Elbow of a painting robot: it turns on axis 3 and carries the forearm on axis 4. Datum: axis 3, mid-plane; left and right as seen from the front; millimetres.
- Reducer 3: face 64 left, pilot 160, 16 M8 on 175.
- Motor 3: same axis, face 12 left, entering from the right; pilot 70, four M5 on 90; shaft seal 47 × 7.
- Axis 4 points forward, 90 up. Reducer 4: face 218 ahead, pilot 85, 12 M4 on 102. Bearing 115 × 13 in the nose, 273 ahead.
- Motor 4's plate: face 176 ahead, four M6 at ±42, 69.5 and 93.5 above axis 4. Its belt is fitted from the right.
- Two striker blocks, 36 × 28, left face: 113 ahead, 6 up; 110 behind, 26 up; two M8 each, 17 apart along the 36; 6.1 kN each, 28 out from the face.
- Conduit gland: left, 92 ahead, 166 up, M5 on a 44 square.
- Drum cover: 128 right, six M5 on 169.
- Rear cover: 45 ahead, six M4: ±57 at 122 and 184 up, ±28 at 223.5 up.
- Belt cover: 66 right, six M4: 115, 160 and 205 ahead, at 65 and 147 up.
- Zeroing: axis 3 by a 6 mm pin from the lower arm, left face, 104 behind; axis 4 by a 5 mm key in the nose's rim, right.
- Peak 690 N m about axis 3. Light; splash-proof; 200 a year.

Both axes sit in one casting, because a bolted joint between them would add its own error to the 90 mm offset. A356 keeps it light, and sand casting suits 200 a year. One core forms both motor rooms.

Across axis 3 lies a drum of about 188 mm. Reducer 3 is screwed to its left rim, and a 20.5 mm wall inside carries motor 3 and the shaft seal. A gabled box with 9 mm side walls rises from the drum and holds motor 4 above the reducer of axis 4. Ribs inside carry that motor's plate.

The nose has the bearing seat and the reducer's pilot in line. The seat is 14.3 mm deep, so the 13 mm bearing can slide and the reducer locates the joint. The strikers stand against shoulders 6 mm high, which take the push of the blow off the screws. Its tilt stays on them: 6.1 kN at 25 mm above the shoulder's middle is about 150 N m, or 5 kN in the farther M8, far below its clamping force. A window in the right wall gives access to the belt. Raised pads keep milling to small faces.

CAD program (build123d, mm):

```python
"""Elbow housing. Origin on axis 3 in the mid-plane; -y is ahead, z up, and -x left as seen from the front."""

import math
from functools import cache
from typing import NamedTuple
from build123d import *

ELBOW_OFFSET = 90
RANGES = {1: (-165, 165), 2: (-70, 130), 3: (-80, 70), 4: (-170, 170), 5: (-115, 115), 6: (-360, 360)}
OVERRUN = 1.5                                   # axes 1 to 3 meet a buffer, face on, this far past each end; the wrist's ends are the controller's
STOCK, DRAFT, BLEND, LEAD = 3, 1.5, 3, 0.5      # castings: machining stock, draft angle and inside radius; lead-in chamfer
BEARING_FLOAT = 0.3                             # a support bearing's outer ring slides in its seat, this far off the shoulder: the reducer locates the joint
ZERO_KEY, ZERO_PIN = 5, 6                       # the key that drops into two notches, or the pin that passes two holes, where an axis is zeroed
DRILL_POINT = 140
PITCH = {3: 0.5, 4: 0.7, 5: 0.8, 6: 1, 8: 1.25, 10: 1.5, 12: 1.75, 20: 1.5}
TAP_DRILL = {3: 2.5, 4: 3.3, 5: 4.2, 6: 5, 8: 6.8, 10: 8.5, 12: 10.2, 20: 18.5}
WAYS = {"+X": (1, 0, 0), "-X": (-1, 0, 0), "+Y": (0, 1, 0), "-Y": (0, -1, 0), "+Z": (0, 0, 1), "-Z": (0, 0, -1)}
BEARING_6818 = (90, 115, 13)
CUT = Mode.SUBTRACT


class Holes(NamedTuple):
    """Like holes in one face. way points out of the face; sink is a counterbore's diameter and depth."""
    points: tuple
    way: str
    d: float
    depth: float
    tapped: bool = False
    blind: bool = False
    sink: tuple = (0, 0)
    reamed: bool = False


def tapped(points, way, size, depth, blind=True):
    return Holes(tuple(points), way, size, depth, True, blind)


def reamed(points, way, d, depth, blind=True):
    return Holes(tuple(points), way, d, depth, blind=blind, reamed=True)


def facing(way, origin=(0, 0, 0)):
    """A plane whose z points that way."""
    return Plane(origin, x_dir=(0, 1, 0) if way[1] == "X" else (1, 0, 0), z_dir=WAYS[way])


def polar(r, degrees):
    return r * math.cos(math.radians(degrees)), r * math.sin(math.radians(degrees))


def on(axis, level, spots):
    """Points on the face at that level of an axis; spots are the other two coordinates, in the order x, y, z."""
    k = "XYZ".index(axis)
    return tuple((*spot[:k], level, *spot[k:]) for spot in spots)


def circle_of(count, pcd, first=0, centre=(0, 0)):
    return [(centre[0] + u, centre[1] + v) for u, v in (polar(pcd / 2, first + 360 * k / count) for k in range(count))]


def corners_of(u, v, centre=(0, 0)):
    return [(centre[0] + a * u, centre[1] + b * v) for a, b in ((1, 1), (-1, 1), (-1, -1), (1, -1))]


def oblong(u0, u1, v0, v1, r=0):
    return [(u0, v0, r), (u1, v0, r), (u1, v1, r), (u0, v1, r)]


def both_sides(half, about=0):
    """An outline from one of its halves, mirrored in the first (0) or second (1) coordinate."""
    other = [((-p[0], p[1]) if about == 0 else (p[0], -p[1])) + tuple(p[2:]) for p in reversed(half) if p[about] != 0]
    return list(half) + other


def bends(outline):
    """For each corner (u, v, radius) of a closed outline: where its arc starts, its middle, where it ends, its radius (negative clockwise)."""
    out = []
    for before, corner, after in zip(outline[-1:] + outline[:-1], outline, outline[1:] + outline[:1]):
        p, r = Vector(*corner[:2]), corner[2] if len(corner) > 2 else 0
        a, b = (Vector(*before[:2]) - p).normalized(), (Vector(*after[:2]) - p).normalized()
        if not r:
            out.append((p, p, p, 0))
            continue
        half = math.acos(a.dot(b)) / 2
        out.append((p + a * (r / math.tan(half)), p + (a + b).normalized() * (r / math.sin(half) - r), p + b * (r / math.tan(half)), math.copysign(r, b.cross(a).Z)))
    return out


def sketch(outline, at=Plane.XY):
    """The face inside an outline of corners (u, v) or (u, v, radius); it looks along the plane's z."""
    turns, edges = bends(list(outline)), []
    for (start, middle, end, r), following in zip(turns, turns[1:] + turns[:1]):
        if r:
            edges.append(Edge.make_three_point_arc(start, middle, end))
        if (following[0] - end).length > 1e-6:
            edges.append(Edge.make_line(end, following[0]))
    face = Face(Wire(edges))
    return at.from_local_coords(face if face.normal_at().Z > 0 else -face)


def spin(profile, at=Plane.XY, mode=Mode.ADD):
    """Revolves a profile of (radius, z) about the plane's z."""
    return revolve(sketch(profile, Plane(at.origin, x_dir=at.x_dir, z_dir=-at.y_dir)), Axis(at.origin, at.z_dir), mode=mode)


def ring(outer, inner, z0, z1, at=Plane.XY, mode=Mode.ADD):
    return spin(oblong(inner / 2, outer / 2, z0, z1), at, mode)


def slab(outline, z0, z1, at=Plane.XY, mode=Mode.ADD):
    return extrude(sketch(outline, at.offset(z0)), z1 - z0, dir=at.z_dir, mode=mode)


def inset(outline, by):
    """The outline moved inward by so much."""
    outline = list(outline)
    hand = math.copysign(1, sum(p[0] * q[1] - q[0] * p[1] for p, q in zip(outline, outline[1:] + outline[:1])))
    out = []
    for before, corner, after, turn in zip(outline[-1:] + outline[:-1], outline, outline[1:] + outline[:1], bends(outline)):
        p = Vector(*corner[:2])
        a, b = (Vector(0, 0, hand).cross(way).normalized() for way in (p - Vector(*before[:2]), Vector(*after[:2]) - p))
        q = p + (a + b) * (by / (1 + a.dot(b)))
        out.append((q.X, q.Y, abs(turn[3]) - by * hand * math.copysign(1, turn[3]) if turn[3] else 0))
    return out


def drafted(outline, low, high, at=Plane.XY, edge=0, draft=DRAFT):
    """A solid that narrows from the plane (the parting) both ways, to low and high, its far edges rounded."""
    levels = sorted({low, 0, high})
    solid = Solid.make_loft([sketch(inset(outline, abs(z) * math.tan(math.radians(draft))), Plane.XY.offset(z)).outer_wire() for z in levels], ruled=True)
    if edge:
        solid = solid.fillet(edge, [e for e in solid.edges() if any(z and abs(e.position_at(0.5).Z - z) < 1e-4 for z in (low, high))])
    return solid.moved(at.location)


def seat_profile(steps):
    """A stepped bore from its mouth at z = 0 down: steps are (diameter, depth, lead-in at the step's mouth)."""
    profile, top = [(0, 0)], 0
    for d, depth, lead in steps:
        profile += [(d / 2 + lead, -top), (d / 2, -top - lead)] if lead else [(d / 2, -top)]
        profile.append((d / 2, -depth))
        top = depth
    return profile + [(0, -top)]


class Seat(NamedTuple):
    """A machined round face of that diameter at a point, with a stepped bore or a raw island in it."""
    at: tuple
    way: str
    face: float
    steps: tuple = ()
    island: float = 0


def cut_seat(seat, above=2 * STOCK):
    if seat.face:
        ring(seat.face, seat.island, 0, above, facing(seat.way, seat.at), CUT)
    if seat.steps:
        spin(seat_profile(seat.steps), facing(seat.way, seat.at), CUT)


def drill_size(holes):
    return TAP_DRILL[holes.d] if holes.tapped else round(holes.d - 0.2, 1) if holes.reamed else holes.d


def drilled_depth(holes):
    """How deep the drill's full diameter goes: three pitches past a blind thread, and 0.6 past a reamer."""
    return holes.depth + holes.blind * (3 * PITCH[holes.d] if holes.tapped else 0.6 * holes.reamed)


def cut_holes(*patterns, above=0):
    for holes in patterns:
        r, (sink, sunk) = holes.d / 2, holes.sink
        profile = [(0, above), (sink / 2, above), (sink / 2, -sunk), (r, -sunk)] if sink else [(0, above), (r, above)]
        profile = [p for k, p in enumerate(profile) if p not in profile[:k]] + [(r, -holes.depth)]
        if holes.blind and (holes.tapped or holes.reamed):
            r = drill_size(holes) / 2
            profile += [(r, -holes.depth), (r, -drilled_depth(holes))]
        profile.append((0, -drilled_depth(holes) - holes.blind * r / math.tan(math.radians(DRILL_POINT / 2))))
        tool = Solid.revolve(sketch(profile, Plane.XZ), 360, Axis.Z)
        add([tool.moved(facing(holes.way, p).location) for p in holes.points], mode=CUT)


class Notch(NamedTuple):
    """A zero mark in the face that looks that way; from the centre of its round end it runs out over the edge."""
    at: tuple
    way: str
    out: tuple
    depth: float
    length: float = 12


def cut_notch(notch):
    r = ZERO_KEY / 2
    slab([(-r, -r, r), (notch.length, -r), (notch.length, r), (-r, r, r)], -notch.depth, 1, Plane(notch.at, x_dir=notch.out, z_dir=WAYS[notch.way]), CUT)


ALONG_X = Plane.YZ
FRONT = Plane.XZ                                                                          # outlines in x, z; its z is -y
STOP_SHOULDER = (14, 6)                                 # its width and height
ZERO_3_R = 104                                          # axis 3 is zeroed by a pin from the lower arm, this far behind the axis
DRUM_R, DRUM_LEFT, DRUM_RIGHT, DRUM_ROOM_R, MOTOR_3_FACE = 94, -64, 128, 78, -12
HOUSE_HALF, HOUSE_TOP, HOUSE_FRONT, HOUSE_BACK, HOUSE_WALL = 62, 228, -240, -45, 8
HOUSE_TOP_HALF, HOUSE_EAVES, HOUSE_EDGE = 41, 194, 5
NOSE_R, NOSE_END, REDUCER_4_FACE = 72, -273, -218
MOTOR_4_Z, MOTOR_4_PLATE_FACE = ELBOW_OFFSET + 87.5, -176
PAD_TOP, PAD_HALF, PAD_YS, PAD_SCREW_X = 234, 52, (-174, -94), 45
PAD_CAST_TOP = PAD_TOP + 3.5
CONDUIT_BOSS, CONDUIT_BOSS_R, CONDUIT_BOSS_FACE = (-92, 166), 41, -74
CASE_3_PILOT, CASE_3_SPOTS = 160, circle_of(16, 175, 11.25)
AXIS_4 = (0, ELBOW_OFFSET)
CASE_4_CIRCLE = 102
REDUCER_4_SPOTS = circle_of(12, CASE_4_CIRCLE, 15, AXIS_4)
MOTOR_4_PLATE_SPOTS = corners_of(42, 12, (0, MOTOR_4_Z - 6))
REAR_FACE_FROM, REAR_SPOTS = 100, both_sides([(57, 122), (57, 184), (28, 223.5)])
DRUM_SPOTS = circle_of(6, 169, 0)
GLAND_PITCH = 44
GLAND_SPOTS = corners_of(GLAND_PITCH / 2, GLAND_PITCH / 2, CONDUIT_BOSS)
BUMPER_SIZE, BUMPER_R, BUMPER_PITCH = (36, 28), 113, 17
BUMPER_LEAD, BUMPER_ANGLE = 12, 18.5                    # the striking face leads a radius by so much, and meets the buffer at this angle to the arm
BUMPER_SIDES = (-1, 1)                                  # for the upper and the lower end
BUMPERS = [Rot(180 - end - side * (BUMPER_ANGLE + OVERRUN), 0, 0) * facing("-X", (DRUM_LEFT, side * (BUMPER_SIZE[0] / 2 - BUMPER_LEAD), BUMPER_R)).location * Rot(0, 0, 90 - 90 * side)
           for side, end in zip(BUMPER_SIDES, RANGES[3])]
BUMPER_SPOTS = circle_of(2, BUMPER_PITCH)
BUMPER_PAD_EDGE = BUMPER_SIZE[1] / 2 + 2.5
BUMPER_PAD = oblong(-44, BUMPER_SIZE[0] / 2, -30, 30, 10.5)
BELT_FACE, BELT_PAD, BELT_WINDOW = 66, oblong(-212, -108, 58, 154, 9), oblong(-198, -122, 72, 140, 8)
BELT_COVER_SPOTS = corners_of(45, 41, (-160, 106)) + [(-160, 65), (-160, 147)]
PLUG_FACE = -254
CASE_3_SEAT = Seat((DRUM_LEFT, 0, 0), "-X", 2 * DRUM_R + 6, ((CASE_3_PILOT, 30, LEAD),))
DRUM_END = Seat((DRUM_RIGHT, 0, 0), "+X", 2 * DRUM_R + 6)
MOTOR_3_SEAT = Seat((MOTOR_3_FACE, 0, 0), "+X", 124, ((70, 4, LEAD), (47, 11, LEAD), (38, 23, 0)))
NOSE_SEAT = Seat((0, NOSE_END, ELBOW_OFFSET), "-Y", 2 * NOSE_R + 4, ((BEARING_6818[1], 14 + BEARING_FLOAT, 1), (111, REDUCER_4_FACE - NOSE_END, 0), (85, REDUCER_4_FACE - NOSE_END + 16, LEAD)))
GLAND_SEAT = Seat((CONDUIT_BOSS_FACE, *CONDUIT_BOSS), "-X", 2 * CONDUIT_BOSS_R + 4, ((34, 24, 1),))
PLUG_SEAT = Seat((0, PLUG_FACE, MOTOR_4_Z + 6), "-Y", 20)
CASE_3_THREADS = tapped(on("X", DRUM_LEFT, CASE_3_SPOTS), "-X", 8, 18)
MOTOR_3_THREADS = tapped(on("X", MOTOR_3_FACE, circle_of(4, 90, 45)), "+X", 5, 14)
DRUM_THREADS = tapped(on("X", DRUM_RIGHT, DRUM_SPOTS), "+X", 5, 13)
REDUCER_4_THREADS = tapped(on("Y", REDUCER_4_FACE, REDUCER_4_SPOTS), "-Y", 4, 13, blind=False)
MOTOR_4_PLATE_THREADS = tapped(on("Y", MOTOR_4_PLATE_FACE, MOTOR_4_PLATE_SPOTS), "+Y", 6, 14)
REAR_THREADS = tapped(on("Y", HOUSE_BACK, REAR_SPOTS), "+Y", 4, 10)
GLAND_THREADS = tapped(on("X", CONDUIT_BOSS_FACE, GLAND_SPOTS), "-X", 5, 11)
PAD_THREADS = tapped(on("Z", PAD_TOP, [(s * PAD_SCREW_X, y) for y in PAD_YS for s in (1, -1)]), "+Z", 6, 11)
BUMPER_THREADS = tapped([tuple((dog * Pos(spot)).position) for dog in BUMPERS for spot in BUMPER_SPOTS], "-X", 8, 18)
BELT_COVER_THREADS = tapped(on("X", BELT_FACE, BELT_COVER_SPOTS), "+X", 4, 8)
ZERO_PAD_HOLE = reamed([(DRUM_LEFT, ZERO_3_R, 0)], "-X", ZERO_PIN, 10)
ZERO_NOSE = Notch((NOSE_R - 5, NOSE_END, ELBOW_OFFSET), "-Y", (1, 0, 0), 6)
DRUM_PLUG_THREADS = tapped(on("X", MOTOR_3_FACE - 4, circle_of(2, 138, 90)), "+X", 8, 13, blind=False)
MOTOR_4_PLATE_SEATS = [Seat(point, "+Y", 21) for point in MOTOR_4_PLATE_THREADS.points]
PLUG_THREAD = tapped([PLUG_SEAT.at], "-Y", 6, 24, blind=False)


def house_section(wall, bottom, corner):
    """The elbow's gabled section in x, z; the roof falls away from x = 0, where the mould parts."""
    return both_sides([(HOUSE_HALF - wall, bottom), (HOUSE_HALF - wall, HOUSE_EAVES - wall / 3, corner), (HOUSE_TOP_HALF - wall / 2, HOUSE_TOP - wall, corner), (0, HOUSE_TOP + 1 - wall)])


@cache
def elbow_outside():
    with BuildPart() as body:
        slab(house_section(0, -70, 8), -HOUSE_BACK - 10, -HOUSE_FRONT + 10, FRONT)
        side = [(HOUSE_FRONT, 250), (HOUSE_FRONT, 28, 20), (-40, -36), (HOUSE_BACK + STOCK + 2, 60), (HOUSE_BACK + STOCK + 2, 250)]
        add(drafted(side, -HOUSE_HALF - 5, HOUSE_HALF + 5, ALONG_X), mode=Mode.INTERSECT)
        fillet([e for e in body.edges() if e.bounding_box().min.Y < HOUSE_FRONT + 3 and e.bounding_box().max.Y < -HOUSE_HALF - 30 and abs(e.center().X) > 1], HOUSE_EDGE)
        left, right = DRUM_LEFT - STOCK, DRUM_RIGHT + STOCK
        spin([(0, left), (DRUM_R, left), (DRUM_R + 1.5, 0), (DRUM_R - 2, right), (0, right)], ALONG_X)
        spin([(0, NOSE_END - STOCK - 2), (NOSE_R - 1, NOSE_END - STOCK), (NOSE_R, -228, 6), (HOUSE_HALF - 8, -196), (0, -196)], facing("+Y", (0, 0, ELBOW_OFFSET)))
        fillet(body.edges(Select.NEW), 2 * BLEND)
        spin([(0, PLUG_FACE - 3), (27, PLUG_FACE - 1, 7), (32, HOUSE_FRONT + 4), (0, HOUSE_FRONT + 4)], facing("+Y", (0, 0, MOTOR_4_Z)))
        fillet(body.edges(Select.NEW), 2 * BLEND)
        for y in PAD_YS:
            add(drafted(oblong(y - 24, y + 24, HOUSE_EAVES, PAD_CAST_TOP, 4), -PAD_HALF, PAD_HALF, ALONG_X, edge=2))
        spin([(0, CONDUIT_BOSS_FACE - STOCK), (CONDUIT_BOSS_R - 1, CONDUIT_BOSS_FACE - STOCK), (CONDUIT_BOSS_R + 1, -30), (0, -30)], facing("+X", (0, *CONDUIT_BOSS)))
        fillet(body.edges(Select.NEW), 2 * BLEND)
        for dog, side, ahead in zip(BUMPERS, BUMPER_SIDES, (17, 2)):
            pad = oblong(-BUMPER_SIZE[0] / 2 - ahead, BUMPER_SIZE[0] / 2 + STOP_SHOULDER[0], -side * BUMPER_PAD_EDGE, side * 34, 5)
            add(drafted(pad, 0, STOP_SHOULDER[1] - DRUM_LEFT, Plane(dog).offset(DRUM_LEFT), edge=1.5))
        add(drafted(BELT_PAD, 0, STOCK + 8, ALONG_X.offset(BELT_FACE - 8), edge=2))
    return body.part


@cache
def elbow_room():
    """One core for the motor rooms, the nose and the pocket of reducer 3; it runs out past each opening."""
    with BuildPart() as room:
        slab(house_section(HOUSE_WALL + 1, -70, 6), -HOUSE_BACK - 8, -HOUSE_FRONT, FRONT)
        wall = REDUCER_4_FACE + 12
        side = [(HOUSE_FRONT + 10, 250), (HOUSE_FRONT + 10, 156, 5), (wall, 152, 5), (wall, 30, 8), (-98, -4, 6), (-98, 24, 40), (-73, 69, 40), (HOUSE_BACK - 10, 82, 6), (HOUSE_BACK - 10, 114),
                (HOUSE_BACK + 10, 114), (HOUSE_BACK + 10, 250)]
        slab(side, -HOUSE_HALF, HOUSE_HALF, ALONG_X, Mode.INTERSECT)
        for s in (1, -1):   # ribs that carry the plate of motor 4
            slab(oblong(s * 33, s * 70, MOTOR_4_Z - 28, MOTOR_4_Z + 16, 6), -MOTOR_4_PLATE_FACE + 3, 1 - wall, FRONT, CUT)
        for point in MOTOR_4_PLATE_THREADS.points:
            ring(17, 0, -5, STOCK, facing("+Y", point), CUT)
        slab(oblong(-15, 19, -14, 30, 6), -27, 0, Plane(BUMPERS[1]), CUT)      # metal round the threads of the front dog
        slab(BELT_WINDOW, 0, BELT_FACE + STOCK + 1, ALONG_X)
        floor, pocket = MOTOR_3_FACE + STOCK, DRUM_LEFT + CASE_3_SEAT.steps[0][1] + 1.5
        spin([(0, DRUM_LEFT - STOCK - 1), (CASE_3_PILOT / 2 - STOCK, DRUM_LEFT - STOCK - 1), (CASE_3_PILOT / 2 - STOCK - 1, pocket + 4, 2), (60, pocket + 4, 2), (56, pocket), (15, pocket), (15, floor), (58, floor), (62, floor - 7, 4),
              (DRUM_ROOM_R + 7, floor - 7, 10), (DRUM_ROOM_R + 6, 92, 10), (DRUM_ROOM_R, 104, 10), (DRUM_ROOM_R, DRUM_RIGHT + STOCK + 1), (0, DRUM_RIGHT + STOCK + 1)], ALONG_X)
        slab([(-140, 40, 10), (-50, 10, 10), (-30, 50, 10), (-70, 120, 10), (-140, 120, 10)], 0, HOUSE_HALF - HOUSE_WALL - 3, ALONG_X)
        spin([(0, NOSE_END - STOCK - 3), (52.5, NOSE_END - STOCK - 3), (52.5, REDUCER_4_FACE - STOCK, 3), (39.5, REDUCER_4_FACE - STOCK), (39.5, -190), (0, -190)], facing("+Y", (0, 0, ELBOW_OFFSET)))
    return room.part


with BuildPart() as elbow:
    add(elbow_outside())
    add(elbow_room(), mode=CUT)
    for seat in (DRUM_END, MOTOR_3_SEAT, NOSE_SEAT, GLAND_SEAT, PLUG_SEAT, *MOTOR_4_PLATE_SEATS):
        cut_seat(seat)
    cut_seat(CASE_3_SEAT, STOP_SHOULDER[1] + 1)
    for dog in BUMPERS:
        slab(BUMPER_PAD, 0, STOP_SHOULDER[1] + 1, Plane(dog), CUT)
    slab(inset(BELT_PAD, -1), BELT_FACE, BELT_FACE + 2 * STOCK, ALONG_X, CUT)
    cut_notch(ZERO_NOSE)
    slab(oblong(-80, 80, REAR_FACE_FROM, PAD_TOP + 6), -HOUSE_BACK - 10, -HOUSE_BACK, FRONT, CUT)
    slab(oblong(-70, 70, HOUSE_FRONT, HOUSE_BACK), PAD_TOP, PAD_TOP + 6, mode=CUT)
    cut_holes(CASE_3_THREADS, MOTOR_3_THREADS, DRUM_THREADS, REDUCER_4_THREADS, MOTOR_4_PLATE_THREADS, REAR_THREADS, GLAND_THREADS, PAD_THREADS, BUMPER_THREADS, PLUG_THREAD,
              DRUM_PLUG_THREADS, BELT_COVER_THREADS, ZERO_PAD_HOLE)

result = elbow.part
```
